Job: hold one folding rotor blade of a cargo drone, and act as its pivot when someone swings it in for transport.

The blade's eye has a hardened steel bush, 10.05 mm bore and 14 mm long. It lies between two aluminium plates, each 9 mm thick, with a 1 mm plastic washer on either side. The stack is 34 mm from outer face to outer face, and both plates have reamed 10 mm holes. Under the lower plate come a standard M8 washer, 1.6 mm thick, and an M8 locknut, 9.2 mm high. The nut must be able to squeeze the plates, since that sets the blade's friction.

At 2,200 rpm the blade pulls outward with 5.8 kN. The bolt lives outdoors and is undone to change a blade. We use 160,000 a year.

The bolt works as a pin first, so it has a ground shoulder of 9.96 mm for the reamed holes. Shear over two sections is 5,800 / (2 x 78) = 37 MPa. Bending governs: half the pull acts over about 9 mm, from the middle of a plate to a quarter of the bush. That gives 26 N m and some 270 MPa, so the bolt is hardened steel.

The shoulder is 33.5 mm long, 0.5 mm shorter than the stack. The nut therefore pulls on the plate and not on the shoulder's end. The M8 end is 14 mm long and stands about 2.7 mm out of the locknut.

Cold heading in 23MnB4 suits 160,000 a year: it forms the steps with little waste, and the thread is rolled. The head is trimmed to a hexagon, 17 mm across flats and 4.5 mm high, for an ordinary spanner. Zinc plating resists the weather.

Neither the heading die nor the grinding wheel can leave a sharp corner between shoulder and head. The reamed hole has only 0.02 mm of room a side, so a radius on the full shoulder would hold the head off the plate. The shoulder therefore has an undercut next to the head, 1.5 mm wide and 0.3 mm deep, with corners of 0.2 mm radius. The upper one ends 0.1 mm inside the hole's edge, so the head lies flat. The undercut is turned after heading and before hardening, and the grinding wheel runs out into it. In the upper plate 7.5 mm of full shoulder remain, which bear 2,900 / (7.5 x 9.96) = 39 MPa.

CAD program (FreeCAD, mm):

```python
"""Blade bolt."""

import FreeCAD as App
import Part
from FreeCAD import Vector
from math import cos, radians, sin, sqrt

CLAMP_H = 17


def polar(r, angle):
    return r * cos(radians(angle)), r * sin(radians(angle))


def hexagon(across_flats):
    return [Vector(*polar(across_flats / sqrt(3), a)) for a in range(0, 361, 60)]


PIN_PLAY = 0.04
PIN_HEAD = (17, 4.5)
BOLT_SHOULDER = 2 * CLAMP_H - 0.5
BOLT_THREAD = 14
UNDERCUT = (1.5, 0.3, 0.2)  # next to the head: wide, deep, corner radius

r, end = 5 - PIN_PLAY / 2, -BOLT_SHOULDER - BOLT_THREAD
wide, deep, corner = UNDERCUT
neck = r - deep
bend = corner * (1 - sqrt(0.5))  # from a corner's sides to the middle of its arc

# The profile reaches into the head, so that the corner under it is rounded too
upper = Part.Arc(Vector(neck + corner, 0, 0),
                 Vector(neck + bend, 0, -bend),
                 Vector(neck, 0, -corner)).toShape()
groove = Part.LineSegment(Vector(neck, 0, -corner), Vector(neck, 0, corner - wide)).toShape()
lower = Part.Arc(Vector(neck, 0, corner - wide),
                 Vector(neck + bend, 0, bend - wide),
                 Vector(neck + corner, 0, -wide)).toShape()
outline = Part.makePolygon([Vector(x, 0, z) for x, z in [
    (neck + corner, -wide), (r, -wide), (r, -BOLT_SHOULDER), (4, -BOLT_SHOULDER), (4, end), (0, end),
    (0, 1), (r + 1, 1), (r + 1, 0), (neck + corner, 0)]])
profile = Part.Face(Part.Wire([upper, groove, lower] + outline.Edges))
shank = profile.revolve(Vector(0, 0, 0), Vector(0, 0, 1), 360)

head = Part.Face(Part.makePolygon(hexagon(PIN_HEAD[0]))).extrude(Vector(0, 0, PIN_HEAD[1]))

result = shank.fuse(head).removeSplitter()
Part.show(result)
```
